An angle of 3 mm steel carries valves and a cable chain's end on a moving tool carriage. Its fold needs a stiffener at one end. Sizes are from the inside of the upright leg and the top of the shelf.

- The fold's inner radius is 3 mm.
- The chain hangs on with about 20 N, 117 mm out from the leg, and jerks at every start and stop.
- A strain relief's foot stands on the shelf from 90 mm outwards.
- The carriage's underside is 92 mm above the shelf.
- The stiffener is welded to leg and shelf, and coated with them.
- It stands flush with the angle's end. A 3.4 mm hole for a cable tie goes through the leg 9 mm above the shelf, and begins 0.3 mm behind the stiffener. It must stay open.
- Coolant and chips fall on it.
- One for each robot, 120 a year.

A triangle across the corner turns the chain's moment, 20 N × 117 mm = 2.3 N m, into a pull along its sloping edge. That edge lies about 54 mm from the fold, so the pull is only about 43 N. Thickness is therefore a matter of welding, not strength: 3 mm S355, like the angle it joins, takes the same heat on both sides of the seam.

It runs 86 mm out along the shelf, as far as the strain relief's foot lets it, and 66 mm up the leg. The corner is cut off by 3 mm to clear the fold's radius, so both edges sit down flat for the weld. The two points end in 2 mm flats instead of sharp tips, which would burn away in the weld.

It's a plain laser-cut piece, tumbled before welding. The seam runs only along the face that is flush with the angle's end, which is ample for 43 N. On the other face it would fill the cable tie's hole.

The model, in build123d:

```python
"""Shelf web."""

from build123d import *

BACK = (0, 1, 0)
BRACKET_T = 3
SHELF_WEB = (86, 66)


def outline(points, plane=Plane.XY, radius=0):
    """A closed outline on a plane, with rounded corners if a radius is given."""
    with BuildSketch() as sketch:
        Polygon(*points, align=None)
        if radius:
            fillet(sketch.vertices(), radius)
    return plane * sketch.sketch


with BuildPart() as web:
    extrude(outline([(BRACKET_T, 0), (SHELF_WEB[0], 0), (SHELF_WEB[0], 2), (2, SHELF_WEB[1]), (0, SHELF_WEB[1]), (0, BRACKET_T)], Plane.XZ), BRACKET_T, dir=BACK)

result = web.part
```
